In a sewer camera the head pans between two fixed cheeks. This disc stays still with the cheeks, inside a cup-shaped gear that is clamped to it and may slip on it.

Datum: the inner end of the gear's teeth, on the pan axis; z outward.
- The brass cup is 28 mm wide inside, with its floor at z = 0.8. It is drawn against this part with 147 N and should slip at about 0.4 N m.
- A fixed trunnion tip, 7 mm thick with flats 6 mm apart, enters from outside. Behind it the trunnion's 8 mm shoulder, at z = 3, holds this part against the 147 N.
- The head's wall turns past at z = 3.2. It carries a 2 mm stop pin at 8 mm radius, which reaches in to z = 1.9 and must stop at ±140°.
- A magnetic sensor in the head needs marks at 0° and ±135°, which must stay true after a slip.
- Dry gas; 150 a year.

Because the gear may slip, marks and stop can't sit on it. They sit here, on a disc that is keyed to the fixed trunnion by a bore with two flats.

Only the outer land, from 22 to 28 mm diameter, touches the cup's floor; the rest is relieved by 0.2 mm. At a friction of 0.2 it holds 147 x 0.2 x 12.5 = 368 N mm, and the clamp's outer end adds a little. That is the friction of greased brass on steel. Dry it is about 0.35, and the land alone would hold 643 N mm, so the land must be greased before the cup goes on.

Three 3 mm magnets sit at 11.5 mm radius. Inside them an arc groove, 2.6 mm wide and 1.3 mm deep, takes the stop pin. Its end centres lie at 137.9°, so the thinner pin stops at 140°. At the slip torque the pin presses with 50 N.

The disc ends at z = 3, 0.2 mm short of the turning wall. It is turned from 316 stainless, which doesn't draw the magnets' field away, then milled and broached.

The part in build123d (millimetres):

```python
"""Pan hub. Keyed to the fixed cheeks by the trunnion's flats, so that its magnets and its stop stay true when the gear slips."""

import math
from build123d import *

UP = (0, 0, 1)
DOWN = (0, 0, -1)
HANGING = (Align.CENTER, Align.CENTER, Align.MAX)
PLAY = 0.04
LAND_RELIEF = 0.2
PAN_LAND = (22, 28)
PAN_WEB = (-0.5, 0.8)
FINE_FACE = 3
TRUNNION_FLAT = 3
TRUNNION_TIP_D = 7
MAGNET_R = 11.5
MAGNET = (3, 2)
PAN_RANGE, PAN_STOP, PAN_STOP_R, PAN_STOP_PIN, PAN_GROOVE = 135, 140, 8, (2, 6), (2.6, 1.3)  # a pin of the head runs in a groove of the pan hub


def at(point, way):
    """A place whose z points along way."""
    return Location(Plane(point, z_dir=way))


def polar(r, angle, *rest):
    return (r * math.cos(math.radians(angle)), r * math.sin(math.radians(angle)), *rest)


def drill(points, way, d, depth):
    """Holes into a face that looks along way."""
    with Locations(*[at(p, way) for p in points]):
        Cylinder(d / 2, depth, align=HANGING, mode=Mode.SUBTRACT)


def cone_mouth(points, way, d, depth):
    with Locations(*[at(p, way) for p in points]):
        Cone(d / 2 - depth, d / 2, depth, align=HANGING, mode=Mode.SUBTRACT)


def turn(*profile, mode=Mode.ADD):
    """Revolves (diameter, z) corners about z. A third number chamfers that corner, or rounds it if negative."""
    with BuildSketch(Plane.XZ) as section:
        with BuildLine():
            Polyline(*[(p[0] / 2, p[1]) for p in profile], close=True)
        make_face()
        for d, z, size in (p for p in profile if len(p) == 3):
            corner = section.vertices().sort_by_distance((d / 2, z, 0))[0]
            chamfer(corner, size) if size > 0 else fillet(corner, -size)
    revolve(section.sketch, Axis.Z, mode=mode)


def flatted(d, flats):
    """A circle with two flats, which lie along x."""
    with BuildSketch() as outline:
        Circle(d / 2)
        Rectangle(2 * d, flats, mode=Mode.INTERSECT)
    return outline.sketch


PAN_MAGNETS = [polar(MAGNET_R, a, FINE_FACE) for a in (-PAN_RANGE, 0, PAN_RANGE)]  # home shows its north pole, both limits their south poles

(wide, deep), land, rim = PAN_GROOVE, PAN_WEB[1], PAN_LAND[1] - PLAY
reach = PAN_STOP - math.degrees((wide - PAN_STOP_PIN[0]) / 2 / PAN_STOP_R)
path = Edge.make_three_point_arc(*(polar(PAN_STOP_R, a) for a in (-reach, 0, reach)))
with BuildPart() as hub:
    turn((0, land + LAND_RELIEF), (PAN_LAND[0], land + LAND_RELIEF), (PAN_LAND[0], land), (rim, land, 0.2), (rim, FINE_FACE), (0, FINE_FACE))
    extrude(flatted(TRUNNION_TIP_D, 2 * TRUNNION_FLAT), amount=FINE_FACE, dir=UP, mode=Mode.SUBTRACT)
    cone_mouth([(0, 0, FINE_FACE)], UP, TRUNNION_TIP_D + 0.2, 0.8)
    drill(PAN_MAGNETS, UP, MAGNET[0] + 0.1, FINE_FACE)
    with BuildSketch(Plane.XY.offset(FINE_FACE)):
        SlotArc(path, wide)
    extrude(amount=deep, dir=DOWN, mode=Mode.SUBTRACT)

result = hub.part
```
